A water filter cartridge stands in this well, which guides it, locks it and keeps spilt water from the electrics round it. Datum: cartridge axis and tip, z upward, mm.
- Below: a filter seat is joined to it permanently and tightly at z 33. The seat's rim is 31.6 in radius, with a step at radius 30 up to z 34.5.
- Cartridge: neck radius 23; body radius 34.2 at z 56.5, growing to 36.4 at z 306.
- Two opposite lugs on the neck: radius 27.5, 32 wide with 16 bearing upward, z 33 to 41 when locked. They come down in line with x, turn 90° clockwise and must stop there. The same turn back must also stop.
- Water pressure pushes the cartridge up with 1,400 N at most. It must not unscrew under pressure.
- A switch sits outside at radius 31.8 and senses a magnet in a lug.
- Top: ends at z 340 in a deck hole 80 across.
- 60,000 a year; cold water.

The 1,400 N decides the material: PP with 30% glass, which also welds to the seat below.

- Two ledges, each 92° long and 4.5 mm thick, hold the lugs down. Each lug bears on 16 mm of its ledge, so shear is 1,400 / (2 × 16 × 4.5) = 9.7 MPa. With the load 2.5 mm from the root, bending is 1,400 × 2.5 / 108 mm³ = 32 MPa. Corners see more, so pressure cycling is to be tested.
- Two corner blocks each have a face for either end of the turn, and so stop it both ways.
- Small bumps, 0.4 mm deep under the ledges, catch the lugs when pressure lifts them.
- The throat's wall is 3.6 mm thick; above it 2.2 mm is enough, since it only holds spills.
- The bore widens 0.5° a side to the top, close round the cartridge.

Both ends are open in the mould. The core forms the bore from above, and the other half reaches under the ledges from below.

The part in CadQuery (millimetres):

```python
"""Filter well."""

from math import radians, tan
import cadquery as cq

DRAFT = 0.5  # the upright walls lean so far
DECK_Z = 395
FILTER = (-60, 168.5, 55)
NOSE_R = (5.5, 15, 23)
STEP = 12
FLOORS = [k * STEP - 3 for k in range(4)]
SHOULDER = FLOORS[3]
BODY_Z = 56.5
BAYONET_W = 32
BAYONET_H = 8
LEDGE_ARC = 92
LEDGE_T = 4.5
END_PLAY = 0.5
DETENT_H = 0.4
DETENT_AT = 132.5
WELL_R = 35
WELL_WALL = 2.2
THROAT_R = 28
THROAT_WALL = 3.6


def lean(height, draft=DRAFT):
    return abs(height) * tan(radians(draft))


def turned(profile, arc=360):
    """Feature: a profile (r, z) revolved about the z axis."""
    return cq.Workplane("XZ").polyline(profile).close().revolve(arc, (0, 0, 0), (0, 1, 0))


def spun(body, angle):
    return body.rotate((0, 0, 0), (0, 0, 1), angle)


LEDGE_UNDER = SHOULDER + BAYONET_H + END_PLAY
LEDGE_TOP, WELL_Z, WELL_TOP = LEDGE_UNDER + LEDGE_T, BODY_Z - 4.5, DECK_Z - FILTER[2]
MOUTH_R = WELL_R + lean(WELL_TOP - WELL_Z)
HALVES = (0, 180)
THROAT_OUT, WELD_STEP = THROAT_R + THROAT_WALL, [(THROAT_R + 2, SHOULDER), (THROAT_R + 2, SHOULDER + 1.5)]

inner, tip = NOSE_R[2] + 0.5, BAYONET_W / 2

well = turned([
    (THROAT_R + 0.1, SHOULDER),
    *WELD_STEP,
    (THROAT_OUT, SHOULDER + 1.5),
    (THROAT_OUT + 0.1, LEDGE_TOP - 1),
    (WELL_R + WELL_WALL, WELL_Z - 2),
    (MOUTH_R + WELL_WALL, WELL_TOP),
    (MOUTH_R, WELL_TOP),
    (WELL_R, WELL_Z),
    (THROAT_R + 0.05, LEDGE_TOP),
    (THROAT_R, LEDGE_UNDER),
])

ledge = turned(
    [(inner, LEDGE_UNDER), (THROAT_R + 1, LEDGE_UNDER), (THROAT_R + 1, LEDGE_TOP), (inner, LEDGE_TOP)],
    LEDGE_ARC,
)
for half in HALVES:
    well = well.union(spun(ledge, half + 90 - LEDGE_ARC / 2))

end_wall = (
    cq.Workplane("XY", origin=(0, 0, SHOULDER))
    .polyline([(tip, tip), (tip + 8.5, tip), (tip, tip + 8.5)])
    .close()
    .extrude(LEDGE_TOP - SHOULDER)
)
for half in HALVES:  # end walls for both ways
    well = well.union(spun(end_wall, half))

well = well.cut(cq.Workplane("XY", origin=(0, 0, SHOULDER)).circle(inner).extrude(LEDGE_TOP - SHOULDER))

pin_hole = (
    cq.Workplane("XY", origin=(tip + 3.2, tip + 3.2, SHOULDER))
    .circle(3.4 / 2)
    .extrude(LEDGE_TOP - 2 - SHOULDER, taper=1)
)
for half in HALVES:
    well = well.cut(spun(pin_hole, half))

detent = cq.Workplane(
    obj=cq.Solid.makeCone(1.5, 1, DETENT_H, cq.Vector(THROAT_R - 1.2, 0, LEDGE_UNDER), cq.Vector(0, 0, -1))
)
for half in HALVES:  # the pressure lifts the lugs behind these
    well = well.union(spun(detent, half + DETENT_AT))

result = well
```
